- 300 a year, for the welded box pedestal of a palletizing robot.
- This is the closed side wall. It ties foot, top plate, front and rear walls into a box. The side wall opposite has a hatch, 600 x 900 mm.
- Datum: the middle of the wall's lower edge.
- Below: a foot plate, at height 0. Above: the underside of the top plate, at 1,337 mm.
- Front and rear walls: inner faces 650 mm either side of the datum. All four edges are welded.
- A sign 2 mm thick is screwed to the outside with M5 x 10 screws, 570 mm either side of the middle, at heights of 1,073.5 and 1,253.5 mm. The inside is hard to reach once the box is closed.
- Worst load: the robot hits its swing stop and twists the box, about 1,170 x 1,310 mm in plan, by 40 kNm about the upright axis.
- Damp hall, washed down.

The neighbours set the outline: 1,300 x 1,337 mm with square corners, so that all four edges meet their welds. Thickness and the sign's fixing are left to choose.

Stress hardly matters. A twist of 40 kNm on a closed box of 1,170 x 1,310 mm makes a shear flow of 40,000,000 / (2 x 1,170 x 1,310) = 13 N/mm. In a 10 mm wall that is 1.3 MPa. The hatch opposite interrupts this flow, but cannot load this wall more: the level forces in the two side walls must balance, so what the hatch wall sheds goes to the front and rear walls. I take 10 mm because so large a panel should stay stiff and flat while it is welded, and because it can be tapped directly.

The four M5 threads go right through. A 10 mm screw under a 2 mm sign engages 8 mm, and no nut is needed inside the closed box. The wall is S235 plate, which welds readily. It is laser-cut, tapped in a jig and painted after welding, with the threads masked.

The part in FreeCAD (millimetres):

```python
"""Pedestal side. The origin is the middle of the wall's inner face, 668.5 above the brief's datum; y points up and z out of the box."""

import FreeCAD as App
import Part
from FreeCAD import Vector

PEDESTAL_HEIGHT = 1380

TOP_SEAT = 23
FOOT_THICKNESS = 20
WALL = 10
FRONT_WALL_AT = 660
WALL_HEIGHT = PEDESTAL_HEIGHT - TOP_SEAT - FOOT_THICKNESS
WALL_LENGTH = 2 * (FRONT_WALL_AT - WALL)
SIGN_AT = 495
SIGN_TAPS = [(x, y) for x in (-570, 570) for y in (SIGN_AT - 90, SIGN_AT + 90)]
SIGN_TAP_D = 5  # M5, tapped through

wall = Part.makeBox(WALL_LENGTH, WALL_HEIGHT, WALL, Vector(-WALL_LENGTH / 2, -WALL_HEIGHT / 2, 0))
taps = [Part.makeCylinder(SIGN_TAP_D / 2, WALL + 2, Vector(x, y, -1)) for x, y in SIGN_TAPS]

result = wall.cut(taps)
Part.show(result)
```
